- Spacer that sets the reading gap of an optical travel sensor on a robot's leg.
- Datum: the leg tube's axis. The part sits on a flat milled 5.3 mm from it, 5.6 mm wide and 28.2 mm long between two shoulders.
- Two M2 threads lie under the flat, 3.1 and 24.1 mm from the lower shoulder and 1 mm from the axis toward the sensor's side.
- On top lies the sensor's circuit board, held by the same screws. The sensor hangs from its underside: 1.63 mm high, with its near edge 4.9 mm from the tube's axis.
- The code strip that it reads moves past, 5.1 mm from the axis. The sensor works at 1 to 2.5 mm.
- Constant jolts from hopping. Stray light should not be reflected.
- Quantity: 2 a year.

The gap settles the thickness. With a carrier of thickness t, the sensor's face stands 5.3 + t − 1.63 from the axis and the strip at 5.1, so the gap is t − 1.43 mm. Anything from 2.43 to 3.93 mm works. I take 3 mm, for a gap of 1.57 mm.

At 28 mm the carrier fits between the shoulders with 0.1 mm at each end. They place it along the tube, but alone they would let it turn by over 2°. The two screws clamp it and, 21 mm apart with 0.2 mm of play in their holes, keep any turn to about half a degree. It has 2.2 mm holes with small lead-ins.

It is 5.6 mm wide but set off toward the sensor, from 1.6 mm on one side of the axis to 4 mm on the other. This supports the overhanging board close to the sensor and still leaves 0.9 mm beside it.

6061-T6 is milled to outline and then cut to thickness. A plastic spacer could creep under the screws and let them loosen. Black anodising keeps reflections down.

CAD program (OpenSCAD, mm):

```openscad
// Sensor carrier. Lies between the shoulders of the leg tube's flat, and sets the sensor's gap.
//
// The tube's axis is the z axis, and z = 0 lies 131.1 mm above the lower shoulder. The flat faces +y, and the sensor lies toward -x.

$fn = 96;

CLEAR = 2.2;  // M2
LEAD_IN = 0.3;
BACK_FLAT = 5.3;
CARRIER_X = [-4, 1.6];
CARRIER_Z = [-131, -103];
CARRIER_T = 3;
CARRIER_SCREWS = [[-1, -128], [-1, -107]];
eps = 0.01;

// A box between two values on each axis.
module block(x, y, z) {
    translate([x[0], y[0], z[0]])
        cube([x[1] - x[0], y[1] - y[0], z[1] - z[0]]);
}

// A 90 degree lead-in along +z, d across at its mouth.
module sink(d) {
    translate([0, 0, -eps])
        cylinder(h = d / 2 + eps, r1 = d / 2 + eps, r2 = 0);
}

// A through hole along +z with a lead-in at both ends.
module seat(d, length) {
    translate([0, 0, -eps])
        cylinder(h = length + 2 * eps, d = d);
    sink(d + 2 * LEAD_IN);
    translate([0, 0, length])
        mirror([0, 0, 1])
            sink(d + 2 * LEAD_IN);
}

module carrier() {
    difference() {
        block(CARRIER_X, [BACK_FLAT, BACK_FLAT + CARRIER_T], CARRIER_Z);
        for (p = CARRIER_SCREWS)
            translate([p[0], BACK_FLAT, p[1]])
                rotate([-90, 0, 0])
                    seat(CLEAR, CARRIER_T);
    }
}

carrier();
```
